A two-finger robot gripper needs six fingers a year, one shape that works on either side when turned over. From the finger's pivot, x runs to the tip and y outward when shut; the other pivot lies at y = −57 mm. The finger fits a shaft end with an 8.92 mm square, 7.7 mm long, in line with x. It holds an 8 mm stop pin firmly, 17.5 mm from the pivot at 42° from x toward y. Rubber pads are bonded to its inner edge: one 50 × 4 mm at the tip, centred 141 mm out, whose face meets its partner's at y = −28.5 mm; one 32 × 2 mm; and one 30 × 4 mm near the palm. The tip may reach 180 mm. It grips with 120 N at the tip pad, or 240 N if this finger jams alone, when the pin may also take 1.9 kN. It works outdoors.

A flat profile carries the grip in its own plane, so the finger is laser-cut from 8 mm 6061 plate. Afterwards the square is broached to 9 mm and the pin's hole reamed to 7.97 mm for a press fit. The shape is the same through its thickness, so turning it over gives the other hand.

The tip edge lies at y = −24.5 mm, which with the 4 mm pad meets the partner exactly. It is 50 mm long and ends at x = 166 mm. Behind it the edge slants outward, then runs back at 12° beside the palm. With the fingers shut this leaves a hollow about 39 mm wide at its narrow end between the root pads, where a bar can be held closer to the pivots.

The outer edge is one long arc. Between the pivot and the tip pad, depth is least behind the slanted face, 28 mm at x = 77 mm. In a jam the stress there is 240 × 64 / (8 × 28.3² / 6) = 14 MPa, so bending is no worry. The 8 mm thickness gives square and pin their length: the pin presses at 1,900 / (8 × 7.7) = 31 MPa on average, and at several times that where it leaves the finger, because it is pushed on its free end.

The part in CadQuery (millimetres):

```python
"""Finger."""

import math
import cadquery as cq

GRIP_MODULE = 1.5
GRIP_WORM_D = 18  # self-locking
GRIP_TEETH = 26  # throated
PIVOT_Y = (GRIP_WORM_D + GRIP_MODULE * GRIP_TEETH) / 2
FINGER_T = 8
SQUARE = 9
PAD_T, TIP_PAD, TIP_X, ROOT_PAD, ROOT_PAD_AT, ROOT_PAD_ANGLE = 4, 50, 166, 30, (37, -5), 12
TIP_FACE = PAD_T - PIVOT_Y
KNUCKLE = ((113, -21), (77, 2))
STOP_R = 17.5
STOP_AT = 42
STOP_HOLE = 7.97  # a press fit


def finger_outline():
    """x toward the tip and y outward, when shut."""
    angle = math.radians(ROOT_PAD_ANGLE)
    seat_end = (
        ROOT_PAD_AT[0] + (ROOT_PAD + 3) * math.cos(angle),
        ROOT_PAD_AT[1] + (ROOT_PAD + 3) * math.sin(angle),
    )
    return (
        cq.Workplane("XY")
        .polyline([(TIP_X, -17), (TIP_X, TIP_FACE), (TIP_X - TIP_PAD, TIP_FACE), *KNUCKLE, seat_end, ROOT_PAD_AT, (28, -5), (8, -14)])
        .threePointArc((-11, -11), (-15, 6))
        .threePointArc((-4, 23), (15, 32))
        .threePointArc((97, 25), (TIP_X, -17))
        .close()
    )


stop_angle = math.radians(STOP_AT)
stop_hole = (
    cq.Workplane("XY")
    .moveTo(STOP_R * math.cos(stop_angle), STOP_R * math.sin(stop_angle))
    .circle(STOP_HOLE / 2)
    .extrude(FINGER_T, both=True)
)

result = (
    finger_outline()
    .extrude(FINGER_T / 2, both=True)
    .cut(cq.Workplane("XY").box(SQUARE, SQUARE, FINGER_T))
    .cut(stop_hole)
)
```
